The wire feeder on a welding robot is live at welding voltage while the aluminium tray under it is earthed, so something must keep the two apart and still let the feeder be clamped firmly. Four M6 screws come up through the tray on a rectangle 88 mm lengthwise by 40 mm across, inside insulating sleeves 8.2 mm in diameter that stand 2.7 mm above the tray; from the centre of that rectangle the feeder's base reaches 86 mm forward, 54 mm back, 46 mm left and 40 mm right. The tray is larger on every side, metal dust settles on it, and 1,500 robots are built a year.

A flat sheet under the whole base insulates and spreads the clamping force. Acetal is stiff, takes up hardly any water and cuts cleanly on a laser, so no tool is needed.

Thickness follows from the sleeves. They rise 2.7 mm, so in a 3 mm sheet they reach almost to the top and the feeder still rests on the sheet, not on the sleeves. The 8.5 mm holes leave 0.15 mm round each sleeve, so no screw faces bare tray.

The sheet measures 144 by 96 mm with 4 mm corners, and stands out at least 2 mm beyond the feeder's base. At the outer edge, current would have to cross 2 mm of top and 3 mm of edge, 5 mm in all; inside the screw holes the path is 3 mm, but the feeder's base covers them. That is ample for welding voltage when clean, but metal dust can bridge the outer edge, so it should be wiped at service.

The part in build123d (millimetres):

```python
"""Feeder insulator. The centre of the screw rectangle is at X -120, Y 0; forward is -X, left is -Y, and the sheet lies on the tray at Z 0."""

from build123d import *

INSULATOR = 3
BUSH_HOLE = 8.5
CUT = Mode.SUBTRACT


def oblong(u0, u1, v0, v1, radius=0):
    return [(u0, v0, radius), (u1, v0, radius), (u1, v1, radius), (u0, v1, radius)]


def grid(us, vs):
    return [(u, v) for u in us for v in vs]


FEEDER_SCREWS = grid((-164, -76), (-20, 20))


def place(way, level=0, at=(0, 0)):
    """The plane at that level whose normal points the given way, such as "-Y"."""
    k = "XYZ".index(way[-1])
    normal = [(-1 if way[0] == "-" else 1) * (i == k) for i in range(3)]
    return Plane((*at[:k], level, *at[k:]), x_dir=(1, 0, 0) if k else (0, 1, 0), z_dir=normal)


def across(axis, level):
    return place("-Y" if axis[-1] == "Y" else axis[-1], level)


def outline(points, plane=Plane.XY):
    """A closed sketch through (u, v) or (u, v, corner radius)."""
    with BuildSketch(plane, mode=Mode.PRIVATE) as sketch:
        with BuildLine():
            Polyline([p[:2] for p in points], close=True)
        make_face()
        for u, v, radius in (p for p in points if len(p) > 2 and p[2]):
            fillet(sketch.vertices().sort_by_distance((u, v, 0))[0], radius)
    return sketch.sketch


def prism(axis, points, a, b, mode=Mode.ADD):
    return extrude(outline(points, across(axis, min(a, b))), abs(b - a), dir=place(axis[-1]).z_dir, mode=mode)


def rod(axis, d, a, b, at=((0, 0),), mode=Mode.ADD):
    with Locations(*[place(axis, (a + b) / 2, p) for p in at]):
        Cylinder(d / 2, abs(b - a), mode=mode)


def flat_piece(points, thickness, *holes):
    """A flat blank with holes given as (diameter, places)."""
    with BuildPart() as blank:
        prism("Z", points, 0, thickness)
        for d, at in holes:
            rod("Z", d, 0, thickness, at, CUT)
    return blank.part


result = flat_piece(oblong(-208, -64, -48, 48, 4), INSULATOR, (BUSH_HOLE, FEEDER_SCREWS))
```
